Design the carrier for the electronics of a small airplane. It has to draw out forward through a hatch for repair; 3,000 a year. It lies between side plates 39 mm apart. The datum is the front face of a 1.5 mm upright plate behind it, on the centreline. That plate has two slots for the carrier's rear end, 10 mm to each side, 1.8 mm high and 8 mm long between their rounded ends. In front a cross bar lies beneath it, with M2 screws 95.5 mm ahead and 15 mm to each side.

On top go a power board (M2 holes 15 mm to each side, 95.5 and 62.7 ahead), a flight controller (25.5 mm hole square centred 39.5 ahead) and an 11 x 18 mm receiver centred 11 ahead. A 20 x 30 mm speed controller sticks underneath, centred 25 ahead; its leads come down from the power board about 70 ahead. The boards weigh some 35 g and may see 50 g in a crash.

Bare solder joints sit just above this plate, so it should insulate. I choose phenolic laminate, 1.5 mm thick, routed flat in one set-up.

The plate is 38.4 mm wide, which leaves 0.3 mm to each side plate so that it slides. Two tongues, 8 mm wide and 4 mm long, enter the upright plate and hold the rear end without screws. The power board's two front screws run on into the bar, so removing those two frees the whole carrier. In a crash the boards pull with 0.035 x 50 x 9.81 = 17 N, which is little for the two M2 screws.

Eight 2.2 mm holes take the boards' screws. A large window under the power board lets the speed controller's leads through and clears the solder joints; 3.7 mm of plate remains beside it at the widest place. A smaller one, 12 x 14 mm, lies over the speed controller. Round reliefs of 0.9 mm radius at the tongues' roots give the cutter room, so no rounded corner fouls the slots.

The part in build123d (millimetres):

```python
"""Board tray. y runs aft, and the upright plate's front face lies at y = 277; the tray's underside is at z = 0."""

from build123d import *

PLATE = 1.5
SIDE_T = 1
FRAME_IN = 19.5
TAB = 8
RELIEF = 0.9
BOARD_TRAY, TRAY_PLAY, TONGUES_X, TONGUE_L = (177.5, 276.7, 49), 0.3, (-10, 10), 4
BAR_Y = BOARD_TRAY[0] + TAB / 2
M2_CLEAR = 2.2
BOARD_HOLES = [(x, y) for y in (13, -19.8) for x in (15, -15)]
BOARD_Y = BAR_Y + BOARD_HOLES[0][1]
CONTROLLER_Y = 237.5
CONTROLLER_HOLES = 12.75
ESC_Y = 252


def both(half):
    """A whole outline from its half at +x."""
    return half + [(-x, y) for x, y in reversed(half)]


def rectangle(u0, u1, v0, v1):
    return [(u0, v0), (u1, v0), (u1, v1), (u0, v1)]


def wire(plane, outline, radius=0):
    line = Wire.make_polygon([(u, v, 0) for u, v in outline])
    return plane * (line.fillet_2d(radius, line.vertices()) if radius else line)


def tab(u, v, turn=0, reach=SIDE_T):
    """In a sketch: a tab that points along +u from an edge, with reliefs for the cutter at its root."""
    with Locations(Location((u, v), turn)):
        Rectangle(2 * reach, TAB)
        with Locations((0, TAB / 2 + RELIEF), (0, -TAB / 2 - RELIEF)):
            Circle(RELIEF, mode=Mode.SUBTRACT)


def window(outline, radius=3):
    add(Face(wire(Plane.XY, outline, radius)), mode=Mode.SUBTRACT)


def holes(places, d):
    with Locations(*places):
        Circle(d / 2, mode=Mode.SUBTRACT)


def corners(x, y, middle):
    return [(u * x, middle + v * y) for u in (1, -1) for v in (1, -1)]


BOARD_POSTS = [(-x, BOARD_Y - y) for x, y in BOARD_HOLES] + corners(CONTROLLER_HOLES, CONTROLLER_HOLES, CONTROLLER_Y)

y0, y1, z = BOARD_TRAY
with BuildPart() as tray:
    with BuildSketch():
        Polygon(*rectangle(TRAY_PLAY - FRAME_IN, FRAME_IN - TRAY_PLAY, y0, y1), align=None)
        for x in TONGUES_X:
            tab(x, y1, 90, TONGUE_L)
        holes(BOARD_POSTS, M2_CLEAR)
        window(both([(10, y0 + 4), (15.5, y0 + 12), (15.5, BOARD_Y + 13), (9.5, BOARD_Y + 19), (9.5, CONTROLLER_Y)]), 2)
        window(rectangle(-6, 6, ESC_Y - 9, ESC_Y + 5))
    extrude(amount=PLATE)

result = tray.part
```
